A steel footplate lies on a box tube 20 mm high with 2 mm walls, and two M6 screws pull both down onto a carrier below. Tightened on the hollow tube, the screws would dish its walls and work loose. A part round each screw has to prevent that.

- Datum: the tube's underside. The part stands on the inside of the lower wall, at 2 mm.
- It ends level with the tube's top, at 20 mm, under the footplate.
- The upper wall will be opened to suit it; the lower wall has a 6.6 mm hole.
- Clamping force: 5 kN a screw. A user of 1,500 N standing on the footplate's edge, 30 mm outside the tube, takes up to 2,250 N of the two screws' clamping.
- Indoors, with damp shoes above.
- Needed: 240 a year.

A plain length of tube does this, sawn from S235 and zinc plated. Its length is the whole function: 18 mm, from the lower wall to the tube's top, so the footplate seats on steel that cannot give.

The tube is 10 mm outside with a 1.5 mm wall. The 7 mm bore passes an M6 screw with room for small errors in the holes. The ring has 40 mm² of steel, so 5 kN presses it with 125 MPa, about half the yield of S235. The small outside diameter keeps the opening in the upper wall small too, and leaves most of that wall to carry the footplate. The ends are sawn square, with no further feature.

The model, in CadQuery:

```python
"""Sole sleeve. z = 0 is its lower end, which stands 2 mm above the box tube's underside."""

import cadquery as cq

DIAMETER = 10
WALL = 1.5
LENGTH = 18

result = (
    cq.Workplane("XY")
    .circle(DIAMETER / 2)
    .circle(DIAMETER / 2 - WALL)
    .extrude(LENGTH)
)
```
